A butterfly valve for food lines needs one replaceable ring, 6,000 a year, that seals its disc, its two stems and the joint of its split body at 10 bar from either side, between -10 and 95 °C. Measured from the pipe's axis and the body's mid-plane, it sits in a pocket 61 mm across, between two lands 10 mm either side of the mid-plane that run from the 47.5 mm pipe bore out to a ring groove 4 mm wide and 3 mm deep, on a 56.5 mm circle. The disc has a round rim 49 mm across and turns a quarter turn on 11.8 mm stems, which pass out through the ring at opposite sides from 16 mm bosses whose flat faces stand 23.2 mm from the axis.

Silicone suits food and this temperature range, and a mould with two core pins forms the ring and its stem holes in one piece.

It is 21.2 mm over its faces, so each land squeezes it by 0.6 mm when the body closes. Lips 3.7 mm wide enter the grooves with 0.15 mm of play all round: they anchor the ring and displace no rubber themselves.

The bore is moulded at 48 mm, because clamping pushes rubber inwards towards the pipe's 47.5 mm. The disc is 1 mm larger than the moulded bore and presses in all round.

At each stem, a flat pad stands 22.3 mm from the axis, so the boss bites 0.9 mm. The 11 mm hole grips the stem by 0.4 mm a side. Where a flat meets a round bore there would be a crease across the rim's sealing line; R12 blends remove it.

The part in FreeCAD (millimetres):

```python
"""Seat. As moulded: the body halves, the disc and the stems all press into it."""

import math

import FreeCAD as App
import Part
from FreeCAD import Vector

BORE = 47.5
GROOVE_CIRCLE = 56.5
GROOVE_R = 2
POCKET_D, POCKET_DEPTH = 61, 10  # for the seat
LIP_GROOVE_DEPTH = 3  # the groove that anchors the seat's lip
SEAT_SQUEEZE = 0.6
SEAT_BORE = BORE + 0.5  # as moulded: clamping closes it flush with the pipe's bore
SEAT_D, SEAT_BACK = POCKET_D + 0.1, 18  # its back is snug in the pocket
LIP_PLAY, LIP_FILLET = 0.15, 0.3  # the lips lie free in their grooves, so only the lands displace rubber
PAD_X, SEAT_HOLE = 22.3, 11  # pads under the disc's bosses, and holes that grip the stems
PAD_BLEND = 12  # the pads run smoothly into the bore, so no crease crosses the rim's sealing line

face, lip, lip_r = POCKET_DEPTH + SEAT_SQUEEZE, GROOVE_CIRCLE / 2, GROOVE_R - LIP_PLAY
lip_top = POCKET_DEPTH + LIP_GROOVE_DEPTH - LIP_PLAY

# Upper half of the section, with its rounded lip
fillet_start = Vector(lip - lip_r - LIP_FILLET, 0, face)
fillet_mid = fillet_start + Vector(math.sqrt(0.5), 0, 1 - math.sqrt(0.5)) * LIP_FILLET
fillet_end = Vector(lip - lip_r, 0, face + LIP_FILLET)
lip_start = Vector(lip - lip_r, 0, lip_top - lip_r)
lip_end = Vector(lip + lip_r, 0, lip_top - lip_r)
outline = Part.makePolygon([
    lip_end,
    Vector(lip + lip_r, 0, POCKET_DEPTH),
    Vector(SEAT_D / 2, 0, SEAT_BACK / 2),
    Vector(SEAT_D / 2, 0, 0),
    Vector(0, 0, 0),
    Vector(0, 0, face),
    fillet_start,
])
section = Part.Wire(outline.Edges + [
    Part.Arc(fillet_start, fillet_mid, fillet_end).toShape(),
    Part.LineSegment(fillet_end, lip_start).toShape(),
    Part.Arc(lip_start, Vector(lip, 0, lip_top), lip_end).toShape(),
])
half = Part.Face(section).revolve(Vector(0, 0, 0), Vector(0, 0, 1), 360)
seat = half.fuse(half.mirror(Vector(0, 0, 0), Vector(0, 0, 1))).removeSplitter()

# Bore, with a flat pad at each stem
bore = Part.makeCylinder(SEAT_BORE / 2, 2 * face, Vector(0, 0, -face)).common(
    Part.makeBox(2 * PAD_X, SEAT_D, 4 * face, Vector(-PAD_X, -SEAT_D / 2, -2 * face))
)
bore = bore.makeFillet(PAD_BLEND, [e for e in bore.Edges if e.BoundBox.ZLength > face])
stem_hole = Part.makeCylinder(SEAT_HOLE / 2, 2 * SEAT_D, Vector(-SEAT_D, 0, 0), Vector(1, 0, 0))

result = seat.cut(bore).cut(stem_hole)
Part.show(result)
```
